- Passes the push of a wave spring down to a ball bearing, so that a lamp's turning base stays pressed onto its turntable.
- It sits round a fixed vertical journal of 16.97 mm.
- Datum: top face of the bearing's inner ring. That ring is 17 mm in bore and 19.9 mm across; the outer ring begins at 20.3 mm and turns with the base.
- A fixed gear's underside lies 21.65 mm above the datum. The wave spring, 17.3 x 21 mm, lies against it and must be 1.5 mm high to give its 60 N.
- The sleeve stands still with the shaft. Dry, indoors.
- Two are needed a year.

The spring's height fixes the length: 21.65 - 1.5 = 20.15 mm. An error here changes the preload directly, so the sleeve is one turned piece and not a stack of washers.

It is turned and bored from 6061 bar. The bore is 17.2 mm, which drops freely over the journal. The outside is 20 mm, enough to stand on most of the inner ring's face while staying 0.15 mm a side clear of the turning outer ring when centred. A thicker wall would rub there.

With a square outer edge at the bearing's end, this sleeve could rub too. It can sit 0.115 mm off the journal's axis, and the bearing 0.015 mm the other way, which leaves 0.02 mm: an ordinary turning tolerance can use that up. So that edge is broken by 0.3 mm, which makes it 0.32 mm at the face.

The ring of metal between the two diameters is 82 mm², so 60 N presses it with less than 1 MPa. The edges at the spring's end are broken by 0.3 mm; at the bearing's end the bore's edge stays square, to keep the contact wide. The face that remains there, from 17.2 to 19.4 mm, is 63 mm² and still carries less than 1 MPa.

The part in CadQuery (millimetres):

```python
"""Preload sleeve."""

import cadquery as cq

PLATE = 6.35
TAB_PLAY = 0.2  # here the sleeve's bore over the bearing's
EDGE_BREAK = 0.3
LARGE_HORN_Z, LARGE_HORN = 57, 4
DISC_T = 19
TURNTABLE_T = 8
BEARING_BORE = 17  # 6803; it slides on the shaft, just clear of its shoulder
PRELOAD_D, WAVE_SPRING_HEIGHT = 20, 1.5
GEAR_T = 7
FIXED_GEAR_T = 8
HORN_SEAT = 1
LOWER_Z = DISC_T + TURNTABLE_T
FLOOR_Z = LOWER_Z + PLATE
BASE_SERVO_Z = LOWER_Z + 1
GEAR_Z = BASE_SERVO_Z + LARGE_HORN_Z + LARGE_HORN - HORN_SEAT
SHAFT_TOP = GEAR_Z - (FIXED_GEAR_T - GEAR_T) / 2
BRACKET_H = 32.5
BRACKET_TOP = FLOOR_Z + BRACKET_H

d = PRELOAD_D
bore = BEARING_BORE + TAB_PLAY
length = SHAFT_TOP - WAVE_SPRING_HEIGHT - BRACKET_TOP

result = (
    cq.Workplane("XY")
    .circle(d / 2)
    .extrude(length)
    .edges("%CIRCLE")
    .chamfer(EDGE_BREAK)  # at z = 0 it clears the bearing's turning outer ring
    .faces(">Z")
    .workplane()
    .hole(bore)
    .faces(">Z")
    .edges(cq.selectors.RadiusNthSelector(0))
    .chamfer(EDGE_BREAK)
)
```
